- Holds a heat sink down on a module port, yet lets a module lift it 0.3 mm, at most 0.5.
- Force on a fitted module: 5 to 15 N; some force must remain when the port is empty.
- Datum: roof top z = 0, middle of the sink x = y = 0, y lengthwise; mm.
- Sink: 19 wide. Two grooves 2.2 wide cross it at y = ±8, floor z = 0.5, with no pins from 5.5 to 10.5. It needs guiding sideways above the roof.
- Port walls: outer faces x = ±9.625. Each has two catches, 2.8 wide, at y = ±10.2. Their free ends face down at z = -3.1 and stand out to x = ±10.04.
- Bumps on the walls end at z = -4.4, below the catches.
- Fitted from above without tools; removable with a blade at a repair bench.
- Room to x = ±11.5. Range -40 to 85 °C. 200,000 a year.

The part is both spring and fastener, so I make it from one piece of hard 301 stainless strip, 0.25 mm thick. A progressive die pierces and trims it flat, then bends it.

Two straps, 1.9 mm wide, lie in the grooves. Each has a flat of 5.2 mm in the middle and rises at 14 degrees to the sides, so it can flatten as the sink lifts. Free, the straps sit 0.3 mm below their seats. I estimate 5 N on an empty port and 11 N on a module, to be tested.

The straps turn down into rails 26 mm long. Four windows of 3 x 1.4 mm take the catches, and their lower edges pull up against the free ends. Two upright fingers on each rail stand 0.15 mm from the sink's edge and guide it. In the middle of each rail a tab 4 mm wide leans out 20 degrees, so that a blade can spring the rail off its catches.

The part in FreeCAD (millimetres):

```python
"""Clip. Here z = 0 lies 10 mm below the roof's top, the brief's datum; the roof's top is at z = ROOF."""

import FreeCAD as App
import Part
from FreeCAD import Vector
from math import cos, hypot, radians, sin

SIDES = (-1, 1)  # the clip's two ends, along y
CORNER = 0.15
SHEET = 0.25
PORT_H = 8.9
FLOOR = 0.85
ROWS = 19
OUTER = (ROWS + SHEET) / 2
ROOF = FLOOR + PORT_H + SHEET
WEB = 0.5
ROW_PITCH = 3.2
GROUP_ROWS = 4
GROUP_PITCH = (GROUP_ROWS + 1) * ROW_PITCH
CLIP_T, CLIP_R, CLIP_X = 0.25, 1, OUTER + 0.025
RAIL_L, RAIL_Z, FINGER_Y, FINGER_TOP = 26, (6.1, 9.5), (2.5, 6), 11.3
PRY_W, PRY_SLIT_Z, PRY_ROOT, PRY = 4, 7.8, 8.05, [(-20, CLIP_R), 1.15]  # the pry tab leans out, to take a blade behind it
CATCH_Y, CATCH_Z, CLIP_WINDOW = 10.2, 6.9, (3, 1.4)
STRAP_W, STRAP_FLAT, DIP, STRAP_R = 1.9, 5.2, 14, CLIP_R + CLIP_T / 2
PRELOAD = 0.3  # the straps are drawn free, so far below their seats: 5 N on an empty port, 11 N on a module
SLOPE = (CLIP_X - CLIP_R - CLIP_T - STRAP_FLAT / 2 - 2 * STRAP_R * sin(radians(DIP))) / cos(radians(DIP))
STRAP = [STRAP_FLAT / 2, (DIP, CLIP_R), SLOPE, (-DIP, CLIP_R), CLIP_T, (-90, CLIP_R)]
STRAP_Z = ROOF + WEB + CLIP_T / 2 - PRELOAD
STRAP_END = STRAP_Z + STRAP_R * (1 - 2 * cos(radians(DIP))) + SLOPE * sin(radians(DIP))


def plate(x, corners, thickness):
    """A plate parallel to YZ through corners (u, v, radius)."""
    points = [Vector(x, u, v) for u, v, r in corners]
    body = Part.Face(Part.makePolygon(points + points[:1])).extrude(Vector(thickness, 0, 0))
    for radius in sorted({r for u, v, r in corners if r}):
        places = [(u, v) for u, v, r in corners if r == radius]
        edges = [
            e for e in body.Edges
            if any(hypot(e.CenterOfMass.y - u, e.CenterOfMass.z - v) < 0.001 for u, v in places)
        ]
        body = body.makeFillet(radius, edges)
    return body


def both_ways(half):
    """Corners and their mirror image about u = 0."""
    return half + [(-u, v, r) for u, v, r in half[::-1]]


def strip(y, start, heading, path, thickness):
    """The section of bent strip, about its middle line."""
    (u, v), way = start, radians(heading)
    stations = [(u, v, way)]  # the start, then the middle and the end of each move
    for move in path:
        if isinstance(move, tuple):
            turn = radians(move[0])
            step = 2 * (move[1] + thickness / 2) * sin(abs(turn) / 4)
        else:
            turn, step = 0, move / 2
        for _ in range(2):
            u, v = u + step * cos(way + turn / 4), v + step * sin(way + turn / 4)
            way += turn / 2
            stations.append((u, v, way))
    left, right = [
        [Vector(u - side * thickness / 2 * sin(way), y, v + side * thickness / 2 * cos(way)) for u, v, way in stations]
        for side in (1, -1)
    ]

    section = [Part.LineSegment(left[0], right[0]), Part.LineSegment(left[-1], right[-1])]
    for line in (left, right):
        for i, move in enumerate(path):
            first, middle, last = line[2 * i:2 * i + 3]
            if isinstance(move, tuple):
                section.append(Part.Arc(first, middle, last))
            else:
                section.append(Part.LineSegment(first, last))
    edges = Part.sortEdges([curve.toShape() for curve in section])[0]
    return Part.Face(Part.Wire(edges))


def rail():
    """Corners of half a rail, from its lower edge over strap and finger to the pry tab."""
    (low, high), (near, far) = RAIL_Z, FINGER_Y
    inside, outside = (GROUP_PITCH - STRAP_W) / 2, (GROUP_PITCH + STRAP_W) / 2
    return [(RAIL_L / 2, low, 0.3), (RAIL_L / 2, high, 0.3), (outside, high, 0.3), (outside, STRAP_END, 0),
            (inside, STRAP_END, 0), (inside, high, 0.3), (far, high, 0.3), (far, FINGER_TOP, CORNER), (near, FINGER_TOP, CORNER),
            (near, PRY_SLIT_Z, 0.2), (PRY_W / 2, PRY_SLIT_Z, 0.2), (PRY_W / 2, PRY_ROOT, 0)]


clip = plate(CLIP_X, both_ways(rail()), CLIP_T)
for end in SIDES:
    near, far = end * CATCH_Y - CLIP_WINDOW[0] / 2, end * CATCH_Y + CLIP_WINDOW[0] / 2
    low, high = CATCH_Z, CATCH_Z + CLIP_WINDOW[1]
    window = [(near, low, CORNER), (far, low, CORNER), (far, high, CORNER), (near, high, CORNER)]
    clip = clip.cut(plate(CLIP_X, window, CLIP_T))
for end in SIDES:
    across = strip(end * GROUP_PITCH / 2 - STRAP_W / 2, (0, STRAP_Z), 0, STRAP, CLIP_T)
    clip = clip.fuse(across.extrude(Vector(0, STRAP_W, 0)))
pry = strip(-PRY_W / 2, (CLIP_X + CLIP_T / 2, PRY_ROOT), 90, PRY, CLIP_T).extrude(Vector(0, PRY_W, 0))
clip = clip.fuse(pry).removeSplitter()
clip = clip.fuse(clip.mirror(Vector(0, 0, 0), Vector(1, 0, 0))).removeSplitter()

result = clip
Part.show(result)
```
